In a steering micro servo this gear passes the torque on to the output wheel; it turns freely in grease on a fixed 1.2 mm steel pin at up to 330 rpm, with 0.016 N m in steady work and 0.048 N m at stall. Measured up from the thrust face under it, which is 3.16 mm across, a pinion of 8 teeth (module 0.3, 20 degrees, shift +0.5, tip 3.22 mm) drives it at 4:1 from −0.25 to 2.5 mm, and it drives a 23-tooth wheel (module 0.4, 25 degrees, shift −0.25, tip 9.76 mm) from 2.55 to 6.45 mm at 23:7, both on one axis 6.0 mm away. The upper thrust face is at 6.65 mm, the housing leaves a radius of 5.1 mm up to 3.05 mm and 2.0 mm above that, and the yearly need is 200,000.

A 4:1 step from 8 teeth gives a 32-tooth wheel, and 23:7 gives a 7-tooth pinion. Each takes the opposite shift of its mate, so both meshes keep 6.0 mm centres.

The wheel's face is 2.2 mm, which ends 0.3 mm below the output wheel. At stall it carries 0.048 / 0.0048 m = 10 N. With a form factor of about 0.35, 10 / (2.2 × 0.3 × 0.35) is 43 MPa. Acetal yields at about 65 MPa, so it holds stall now and then, and steady work takes a third of that.

The pinion is 4.3 mm long and covers the driven wheel's full face. Round the 1.24 mm bore its root leaves a wall of 0.44 mm. Its teeth are the weak spot: on their pitch radius stall puts 0.048 / 0.0014 m = 34.3 N, and with the same form factor 34.3 / (3.9 × 0.4 × 0.35) is 63 MPa. That is only just under acetal's yield, so they bear a short stall with almost nothing in hand for heat or a blow on the steering; steady work takes 21 MPa.

Wheel and pinion are injection moulded together. A disc 2.2 mm thick would sink as it cools, so a ring 1.0 mm deep is cored out between 4.4 and 6.6 mm diameter, down to a 1.2 mm web. Three pin gates sit in recesses on the underside, clear of the thrust face.

The part in CadQuery (millimetres):

```python
"""Gear 3."""

import cadquery as cq
from math import acos, cos, pi, radians, sin, tan

BOTTOM_H = 4.3
MIDDLE_H = 11.9
EDGE_R = 0.2
PLAY = 0.05  # between faces that locate each other
SMALL_LEAD_IN = 0.15
DECK_Z = BOTTOM_H + MIDDLE_H
MESH_3 = (0.3, 8, 32, 0.5, 3.22, 9.9, 20, 0.012)
MESH_4 = (0.4, 7, 23, 0.25, 3.74, 9.76, 25, 0.01)
TIP_CLEARANCE, ROOT_FILLET = 0.06, 0.38  # in mm, and in modules
FACE_1, FACE_2, FACE_3, FACE_4 = 1.0, 1.2, 2.2, 3.9  # widths of the wheels
WHEEL_GAP = 0.3
END_PLAY = 0.05
RUNNING_PLAY = 0.04
WEB_T, HUB_D, RIM_D = 1.2, 4.4, 6.6  # the thick wheels are cored between hub and rim
GATES = 3
GATE_RING_R = 2.4
GATE_RECESS_D = 0.9
GATE_RECESS_DEPTH = 0.2
PIN_D = 1.2
PIN_BOSS_H = 0.2
GEAR_1_Z = DECK_Z + PIN_BOSS_H + END_PLAY
GEAR_2_Z = GEAR_1_Z + FACE_1 + WHEEL_GAP
GEAR_3_Z = GEAR_2_Z + FACE_2 + WHEEL_GAP
OUTPUT_Z = GEAR_3_Z + FACE_3 + WHEEL_GAP
PIN_SEAT_Z = OUTPUT_Z + FACE_4 + 0.2


def polar(r, angle):
    return r * cos(angle), r * sin(angle)


def involute_gear(module, teeth, shift, tip_d, root_r, pressure_angle, thinning, first_tooth):
    """Outline of a spur gear; one arc rounds each root from flank to flank."""
    alpha = radians(pressure_angle)
    pitch_r, tip_r = module * teeth / 2, tip_d / 2
    base_r = pitch_r * cos(alpha)
    thickness = module * (pi / 2 + 2 * shift * tan(alpha)) - thinning

    def half_angle(r):
        pressure = acos(min(base_r / r, 1))
        return thickness / (2 * pitch_r) + tan(alpha) - alpha - tan(pressure) + pressure

    foot_r, pitch = max(base_r, root_r + ROOT_FILLET * module), 2 * pi / teeth
    radii = [foot_r + (tip_r - foot_r) * k for k in (0, 0.1, 0.3, 0.6, 1)]
    gear = cq.Workplane("XY").moveTo(*polar(foot_r, radians(first_tooth) - half_angle(foot_r)))
    for k in range(teeth):
        middle = radians(first_tooth) + k * pitch
        rising = [polar(r, middle - half_angle(r)) for r in radii]
        falling = [polar(r, middle + half_angle(r)) for r in reversed(radii)]
        gear = (
            gear.spline(rising[1:], includeCurrent=True)
            .threePointArc(polar(tip_r, middle), falling[0])
            .spline(falling[1:], includeCurrent=True)
            .threePointArc(polar(root_r, middle + pitch / 2), polar(foot_r, middle + pitch - half_angle(foot_r)))
        )
    return gear.close()


def root_radius(mesh, mate_tip_d):
    module, pinion_teeth, wheel_teeth = mesh[:3]
    return module * (pinion_teeth + wheel_teeth) / 2 - TIP_CLEARANCE - mate_tip_d / 2


def pinion_outline(mesh, toward):
    """One tooth points toward the wheel: 90 is +y."""
    module, teeth, _, shift, tip_d, wheel_tip_d, angle, thinning = mesh
    return involute_gear(module, teeth, shift, tip_d, root_radius(mesh, wheel_tip_d), angle, thinning, toward)


def wheel_outline(mesh, toward):
    """One gap points toward the pinion."""
    module, _, teeth, shift, pinion_tip_d, tip_d, angle, thinning = mesh
    return involute_gear(module, teeth, -shift, tip_d, root_radius(mesh, pinion_tip_d), angle, thinning, toward + 180 / teeth)


def gate_places(ring_r):
    """A ring of gates on a gear's underside, the first toward +y."""
    return [polar(ring_r, pi / 2 + k * 2 * pi / GATES) for k in range(GATES)]


def gate_recesses(ring_r):
    recess = cq.Solid.makeCone(GATE_RECESS_D / 2, GATE_RECESS_D / 2 - PLAY, GATE_RECESS_DEPTH)
    return cq.Workplane("XY").pushPoints(gate_places(ring_r)).eachpoint(lambda loc: recess.moved(loc))


wheel = wheel_outline(MESH_3, 90)
face = FACE_3
pinion = pinion_outline(MESH_4, 90)
height = PIN_SEAT_Z - 2 * END_PLAY - GEAR_3_Z
shaft_d = PIN_D
bore_r = (shaft_d + RUNNING_PLAY) / 2

coring = (
    cq.Workplane("XY", origin=(0, 0, WEB_T))
    .circle(RIM_D / 2)
    .circle(HUB_D / 2)
    .extrude(face - WEB_T)
    .faces("<Z")
    .edges()
    .fillet(EDGE_R)
)

gear = (
    wheel.extrude(face)
    .union(pinion.extrude(height))
    .cut(coring)
    .cut(cq.Workplane("XY").circle(bore_r).extrude(height))
    .cut(cq.Workplane(obj=cq.Solid.makeCone(bore_r + SMALL_LEAD_IN, bore_r, SMALL_LEAD_IN)))
    .cut(gate_recesses(GATE_RING_R))
)

result = gear
```
